This part carries a gripper block ahead of a robot's tool flange. The flange has a spigot 50 mm across and 5 mm high, a 25 mm bore, four M6 threads on a 40 mm circle, and a 6 mm pin that stands 6 mm proud at 20 mm radius, midway between two of the threads. Ninety millimetres ahead of the spigot's face lies the floor of the block's round recess, 76 mm wide and 3 mm deep, with four M5 screws coming through on a 66.5 mm circle and a 4 mm dowel at 33.25 mm radius, midway between two of the screws and in line with the flange's pin. Five 4 mm lines pass through the middle and must be gripped at the flange, so that its turning doesn't reach their ends; one carries a 10 mm plug. Tool and parts weigh up to 10 kg, and a crash can bring 185 N m. Coolant reaches all of it. 300 are needed a year.

A tube with a floor answers this: the floor bolts to the flange, the wall carries the block, and the lines run inside. It is turned from 6061-T6, drilled from both ends and anodised against coolant.

The M5 threads set the wall. On their 66.5 mm circle, a wall of 10 mm between the 57 mm bore and the 77 mm body leaves about 2 mm on each side of a thread. Strength is no issue, since 185 N m stresses that section with 6 MPa.

The 57 mm bore also lets the M6 screws and their key in from the front. The floor is 9 mm thick, and its 25 mm hole holds a rubber cord grip for the five lines.

A skirt 4 mm long centres the adapter on the flange's spigot. It stops 1 mm short of the flange behind, so that only the spigot's face bears. At the front the body steps down to 75.96 mm to enter the block.

CAD program (build123d, mm):

```python
"""Tool adapter."""

import math
from typing import NamedTuple
from build123d import *

AZ = Plane.XY


def polar(radius, angle):
    return radius * math.cos(math.radians(angle)), radius * math.sin(math.radians(angle))


def ring(d, count, first=0, about=(0, 0)):
    """Places on a bolt circle."""
    return [(about[0] + u, about[1] + v) for u, v in (polar(d / 2, first + k * 360 / count) for k in range(count))]


def discs(places, radius):
    return [(u, v, radius) for u, v in places]


class Holes(NamedTuple):
    """A pattern of holes along a way, from the level of their mouth to that of their end."""
    way: Plane
    at: list
    mouth: float
    end: float
    d: float
    kind: str = "drill"  # drill, ream, tap: through; blind ream, blind tap; bore: flat floor; seat: an H7 bore with a lead-in; groove: a ring of that outer size; slot: from one place to the other
    pitch: float = 0  # of a fine thread
    ramp: float = 0  # length of a seat's 30 degree lead-in for an O-ring


PITCH = {3: 0.5, 4: 0.7, 5: 0.8, 6: 1.0, 8: 1.25, 10: 1.5, 16: 2.0}  # ISO metric coarse
CLEAR = {3: 3.4, 4: 4.5, 5: 5.5, 6: 6.6, 8: 9, 10: 11, 16: 18}  # ISO 273 medium, but for M16, which has 17.5 there
LEAD_IN, RUN_OUT, REAM_STOCK, DRILL_POINT = 0.5, 3, 0.1, math.tan(math.radians(20))
PLAY = 0.04
RING_GROOVE = 2.4
FLANGE_PILOT = 50
FLANGE_BOSS = 5
FLANGE_BORE = 25
TOOL_BOLTS = ring(40, 4, 45)
TOOL_PIN = (20, 0)
ADAPTER_D, ADAPTER_BORE, ADAPTER_FLOOR, ADAPTER_LONG, BLOCK_CIRCLE = 76, 57, 9, 90, 66.5
BLOCK_BOLTS = ring(BLOCK_CIRCLE, 4, 45)
BLOCK_PIN = ring(BLOCK_CIRCLE, 1)
BLOCK_SINK = 3
ADAPTER_BODY, ADAPTER_NECK = ADAPTER_D + 1, ADAPTER_LONG - BLOCK_SINK - 1
ADAPTER_HOLES = (Holes(AZ, TOOL_BOLTS, 0, ADAPTER_FLOOR, CLEAR[6]), Holes(AZ, [TOOL_PIN], 0, ADAPTER_FLOOR, 6, "ream"))
ADAPTER_TAPS = Holes(AZ, BLOCK_BOLTS, ADAPTER_LONG, ADAPTER_LONG - 11, 5, "blind tap")
ADAPTER_DOWEL = Holes(AZ, BLOCK_PIN, ADAPTER_LONG, ADAPTER_LONG - 7, 4, "blind ream")


def level(way, height):
    return way.offset(height)


def spot(way, place, height):
    return way.from_local_coords((*place, height))


def tangents(circles):
    """For each side of the hull round anticlockwise circles (u, v, r): the angle of its outward normal."""
    return [math.atan2(b[1] - a[1], b[0] - a[0]) - math.acos((a[2] - b[2]) / math.dist(a[:2], b[:2])) for a, b in zip(circles, circles[1:] + circles[:1])]


def hull(circles, grow=0.0):
    """The face that a taut band round the circles encloses."""
    if len(circles) == 1:
        return Face(Wire.make_circle(circles[0][2] + grow, Plane((*circles[0][:2], 0))))
    on = lambda c, a: (c[0] + (c[2] + grow) * math.cos(a), c[1] + (c[2] + grow) * math.sin(a))
    sides, edges = tangents(circles), []
    for k, c in enumerate(circles):
        come, go = sides[k - 1], sides[k]
        edges.append(Edge.make_three_point_arc(on(c, come), on(c, come + (go - come) % math.tau / 2), on(c, go)))
        edges.append(Edge.make_line(on(c, go), on(circles[(k + 1) % len(circles)], go)))
    return Face(Wire(edges))


def prism(way, circles, start, end, draft=0.0, edge=0.0):
    """The hull of the circles from one level to another; with draft it narrows toward the end, where edge rounds it."""
    foot, along = level(way, start) * hull(circles), way.z_dir * (end - start)
    foot = foot if foot.normal_at().dot(along) > 0 else -foot
    solid = Solid.extrude_taper(foot, along, draft) if draft else Solid.extrude(foot, along)
    return solid.fillet(edge, solid.faces().sort_by(Axis((0, 0, 0), along))[-1].edges()) if edge else solid


def pad(way, circles, start, end, draft=0.0, edge=0.0, mode=Mode.ADD):
    return add(prism(way, circles, start, end, draft, edge), mode=mode)


def spun(profile, way=AZ, at=(0, 0)):
    """The solid of a profile (radius, level) turned about a way; a third number rounds that corner."""
    points = [spot(way, (at[0] + p[0], at[1]), p[1]) for p in profile]
    outline = Face(Wire.make_polygon(points))
    for point, p in zip(points, profile):
        if len(p) > 2:
            outline = outline.fillet_2d(p[2], [min(outline.vertices(), key=lambda v: (Vector(v) - point).length)])
    return Solid.revolve(outline, 360, Axis(spot(way, at, 0), way.z_dir))


def turned(profile, way=AZ, at=(0, 0), mode=Mode.ADD):
    return add(spun(profile, way, at), mode=mode)


def tube(inner, outer, start, end, edge=0.0):
    """The profile of a ring or rod, with its outer edges broken."""
    step = math.copysign(edge, end - start)
    rim = [(outer / 2 - edge, start), (outer / 2, start + step), (outer / 2, end - step), (outer / 2 - edge, end)] if edge else [(outer / 2, start), (outer / 2, end)]
    return [(inner / 2, start), *rim, (inner / 2, end)]


def lead_in(h):
    """Width and length of the chamfer at a seat's mouth."""
    return (h.ramp * math.tan(math.radians(30)), h.ramp) if h.ramp else (LEAD_IN, LEAD_IN)


def hole_profile(h):
    """Radius and depth along one hole of a pattern."""
    r, depth = h.d / 2, abs(h.end - h.mouth)
    if h.kind == "seat":
        wide, long = lead_in(h)
        return [(r + wide, -1), (r + wide, 0), (r, long), (r, depth), (0, depth)]
    if h.kind.startswith("blind"):
        core, deeper = ((h.d - PITCH[h.d]) / 2, depth + RUN_OUT * PITCH[h.d]) if h.kind == "blind tap" else (r - REAM_STOCK, depth + 1)
        return [(r, -1), (r, depth), (core, depth), (core, deeper), (0, deeper + core * DRILL_POINT)]
    return [(r, -1), (r, depth), (0, depth)]


def holes(*patterns):
    """Cuts patterns of holes."""
    for h in patterns:
        if h.kind == "slot":
            pad(h.way, discs(h.at, h.d / 2), h.mouth, h.end, mode=Mode.SUBTRACT)
        elif h.kind == "groove":
            turned(tube(h.d - 2 * RING_GROOVE, h.d, h.mouth, h.end), h.way, h.at[0], Mode.SUBTRACT)
        else:
            into, profile = math.copysign(1, h.end - h.mouth), hole_profile(h)
            profile = [(0, 0)] + [(r, max(z, 0)) for r, z in (profile[1:] if h.kind == "seat" else profile)]
            add([spun([(r, h.mouth + into * z) for r, z in profile], h.way, place) for place in h.at], mode=Mode.SUBTRACT)


def broken(profile, *corners_at, by=LEAD_IN):
    """The profile with a chamfer at each of the numbered corners."""
    out = []
    for k, p in enumerate(profile):
        toward = lambda q: tuple(a + (b - a) * by / math.dist(p, q) for a, b in zip(p, q))
        out += [toward(profile[k - 1]), toward(profile[(k + 1) % len(profile)])] if k in corners_at else [p]
    return out


ADAPTER_PROFILE = broken([(FLANGE_BORE / 2, 0), (FLANGE_PILOT / 2, 0), (FLANGE_PILOT / 2, 1 - FLANGE_BOSS), (ADAPTER_BODY / 2, 1 - FLANGE_BOSS), (ADAPTER_BODY / 2, ADAPTER_NECK), ((ADAPTER_D - PLAY) / 2, ADAPTER_NECK),
                          ((ADAPTER_D - PLAY) / 2, ADAPTER_LONG), (ADAPTER_BORE / 2, ADAPTER_LONG), (ADAPTER_BORE / 2, ADAPTER_FLOOR), (FLANGE_BORE / 2, ADAPTER_FLOOR)], 2, 3, 6, 7)

with BuildPart() as adapter:
    turned(ADAPTER_PROFILE)
    holes(*ADAPTER_HOLES, ADAPTER_TAPS, ADAPTER_DOWEL)

result = adapter.part
```
